A test needle must be carried ahead of and to the left of the slide that drives it. The datum is the centre of the slide's front face at screw height, with x to the right. The slide has M2 threads at x = ±6.5, usable for 3 mm, and 2 mm dowels at x = ±3 standing out 2.5 mm; its top is 1.8 mm above the datum. The needle holder needs a flat 4 mm wide and 8.8 mm long, centred on x = -12 and 3.7 mm up. It also needs an M2 thread 12.7 mm ahead and a 1.5 mm spring pin, 5 mm long, 15.9 mm ahead. Needles are changed often. A jam pushes back on the seat with 6 N along the travel. The needle's lead, under 2.5 mm thick, has to pass through. Every gram slows the slide. 300 a year are required.

The seat is only 4 mm wide, so its M2 thread has 1 mm of wall on each side and is used at every needle change. That calls for 7075, which is stronger than 6061 at nearly the same weight. The arm is milled and anodised.

It is an L: a bar 4.5 mm thick and 3.6 mm high across the slide's face, and a finger 4 mm wide running 17.5 mm forward. The bar's top is flush with the slide. Only the last 8.8 mm of the finger rises to the seat.

The 2.5 mm wire hole leaves two strips of 1 × 3.6 mm in the bar. If one took the whole 6 N over the hole's width, it would bend with 6 × 2.5 / 0.6 = 25 MPa; the twist from the raised seat adds about 7 MPa. 7075 carries some 500 MPa. Threads and holes set the section, not strength.

Two slip-fit dowel holes locate the arm, so a replacement needs no alignment.

The model, in CadQuery:

```python
"""Probe arm."""

import cadquery as cq

CLOSE_M2 = 2.2  # ISO 273 fine, where the edge is near
DOWEL_SLIP = 2.02
LEAD_IN = 0.2  # chamfer at the mouth of a dowel hole
YOKE_T = 2.8
GAP = 15
MID_Z = YOKE_T + GAP / 2
BODY_H = 2 * YOKE_T + GAP
BLOCK_H = 8
PACK_T = 6
CARRIAGE_Z = MID_Z + PACK_T / 2
SEAT_H = BODY_H + BLOCK_H - CARRIAGE_Z
TABLE_T = 3.5
CARRIAGE_H = SEAT_H + TABLE_T
ARM_H = CARRIAGE_H - 1.8  # height of the screws on the carriage
ARM_BAR_T, ARM_TOP, ARM_BOTTOM = 4.5, CARRIAGE_H - ARM_H, ARM_H - CARRIAGE_H
ARM_LEFT, ARM_RIGHT, ARM_W, ARM_L, ARM_R = -14, 8.5, 4, 17.5, 1.3
ARM_SCREW_X = 6.5
ARM_DOWEL_X = 3
TIP_L, TIP_TOP = 8.8, 3.7
TIP_X = ARM_LEFT + ARM_W / 2
TIP_SCREW_Y = -12.7
TIP_PIN_Y = -15.9
TIP_PIN_D = 1.5
TIP_PIN_DEEP = 3.3
WIRE_HOLE, WIRE_HOLE_AT = 2.5, (-10.4, -ARM_BAR_T / 2)  # for the needle's lead
ON_BASE = (True, True, False)

ARM_OUTLINE = [(ARM_LEFT, 0), (ARM_LEFT, -ARM_L), (ARM_LEFT + ARM_W, -ARM_L), (ARM_LEFT + ARM_W, -ARM_BAR_T), (ARM_RIGHT, -ARM_BAR_T), (ARM_RIGHT, 0)]

arm = (
    cq.Workplane("XY", origin=(0, 0, ARM_BOTTOM))
    .polyline(ARM_OUTLINE)
    .close()
    .extrude(ARM_TOP - ARM_BOTTOM)
    .edges("|Z")
    .edges(cq.selectors.NearestToPointSelector((ARM_LEFT + ARM_W, -ARM_BAR_T, 0)))
    .fillet(ARM_R)
)

# the needle holder's seat
seat = cq.Workplane("XY", origin=(TIP_X, TIP_L / 2 - ARM_L, ARM_TOP)).box(
    ARM_W, TIP_L, TIP_TOP - ARM_TOP, centered=ON_BASE
)

arm = (
    arm.union(seat)
    .copyWorkplane(cq.Workplane("XY", origin=(0, 0, TIP_TOP)))
    .pushPoints([(TIP_X, TIP_SCREW_Y)])  # M2
    .hole(2)
    .pushPoints([(TIP_X, TIP_PIN_Y)])
    .hole(TIP_PIN_D, TIP_PIN_DEEP)
    .pushPoints([WIRE_HOLE_AT])
    .hole(WIRE_HOLE)
    .copyWorkplane(cq.Workplane("ZX"))
    .rarray(1, 2 * ARM_SCREW_X, 1, 2)
    .hole(CLOSE_M2, ARM_BAR_T)
    .rarray(1, 2 * ARM_DOWEL_X, 1, 2)
    .cskHole(DOWEL_SLIP, DOWEL_SLIP + 2 * LEAD_IN, 90, ARM_BAR_T)
)

result = arm
```
